A small gear on a gearmotor's shaft turns the steered wheel of a driverless truck through a ring gear with 120 teeth of module 3, 25 mm wide, whose axis is 210 mm away. The shaft is 22 mm in diameter with a 6 × 6 × 25 mm parallel key; its shoulder lies 3 mm above the ring gear's upper face, its end 29 mm below the shoulder, and a screwed washer holds the gear on from beneath. The wheel steers 90° to either side. Peak torque is 83 N m in either direction, at up to 60 rpm with constant reversing, grease is the only lubricant, and 40 are needed a year.

The distance fixes the teeth: 210 = 3 × (120 + z) / 2 gives 20, and a ratio of 6. At the 30 mm pitch radius, 83 N m makes 2.8 kN on a tooth, or about 116 MPa of root bending over the ring gear's 25 mm.

From one end of the steering to the other the ring makes half a turn and this gear three, so each of its teeth works up to three times as often as one of the ring's, and it gets the better steel: 42CrMo4 with induction-hardened teeth. The roots have 1.5 mm fillets against fatigue. The teeth are thinned by 0.1 mm, half of a 0.2 mm backlash.

It is 30 mm wide. That covers the ring gear with 2 mm to spare below and 3 above, and it stands 1 mm past the shaft's end, so the washer clamps the gear and not the shaft.

The blank is turned and hobbed, and the keyway is broached. The bore is ground after hardening, so that it runs true.

The model, in build123d:

```python
"""Steering pinion."""

import math
from build123d import *

MODULE = 3
PINION_TEETH = 20
BACKLASH = 0.2
ROOT_R = 1.5
PINION_W = 30
PINION_BORE = 22
KEY, KEYWAY_TO = (6, 6, 25), 13.8  # DIN 6885 on a 22 shaft
CUT = Mode.SUBTRACT
LOW = (Align.CENTER, Align.CENTER, Align.MIN)
UP = (0, 0, 1)
SIDES = (1, -1)


def polar(radius, angle, centre=(0, 0)):
    return centre[0] + radius * math.cos(math.radians(angle)), centre[1] + radius * math.sin(math.radians(angle))


def block(x0, x1, y0, y1, z0, z1, mode=Mode.ADD):
    with Locations(((x0 + x1) / 2, (y0 + y1) / 2, z0)):
        Box(x1 - x0, y1 - y0, z1 - z0, align=LOW, mode=mode)


def boss(diameter, z0, z1, spots=((0, 0),), mode=Mode.ADD):
    with Locations(*[(x, y, z0) for x, y in spots]):
        Cylinder(diameter / 2, z1 - z0, align=LOW, mode=mode)


def gear_outline(teeth, start=0.0):
    """Involute teeth, 20 degrees; a tooth's middle lies at the start angle."""
    pitch_r, pressure = MODULE * teeth / 2, math.radians(20)
    base, root, tip = pitch_r * math.cos(pressure), pitch_r - 1.25 * MODULE, pitch_r + MODULE
    involute = lambda a: math.tan(a) - a
    half = lambda r: math.degrees((math.pi * MODULE - BACKLASH) / (4 * pitch_r) + involute(pressure) - involute(math.acos(min(base / r, 1))))
    low, edges = max(base, root), []
    for k in range(teeth):
        a, step = start + 360 * k / teeth, 360 / teeth
        at = lambda r, s: polar(r, a + s * half(r))
        for s in SIDES:
            edges.append(Edge.make_three_point_arc(at(low, s), at((low + 0.8 * tip) / 1.8, s), at(tip, s)))
            if root < base:
                edges.append(Edge.make_line(at(root, s), at(low, s)))
        edges.append(Edge.make_three_point_arc(at(tip, -1), polar(tip, a), at(tip, 1)))
        edges.append(Edge.make_three_point_arc(at(root, 1), polar(root, a + step / 2), polar(root, a + step - half(root))))
    return Face(Wire(edges))


with BuildPart() as pinion:
    with BuildSketch() as teeth:
        add(gear_outline(PINION_TEETH))
        fillet([v for v in teeth.vertices() if math.hypot(v.X, v.Y) < MODULE * (PINION_TEETH / 2 - 1.2)], ROOT_R)
    extrude(amount=PINION_W, dir=UP)
    boss(PINION_BORE, 0, PINION_W, mode=CUT)
    block(0, KEYWAY_TO, -KEY[0] / 2, KEY[0] / 2, 0, PINION_W, CUT)

result = pinion.part
```
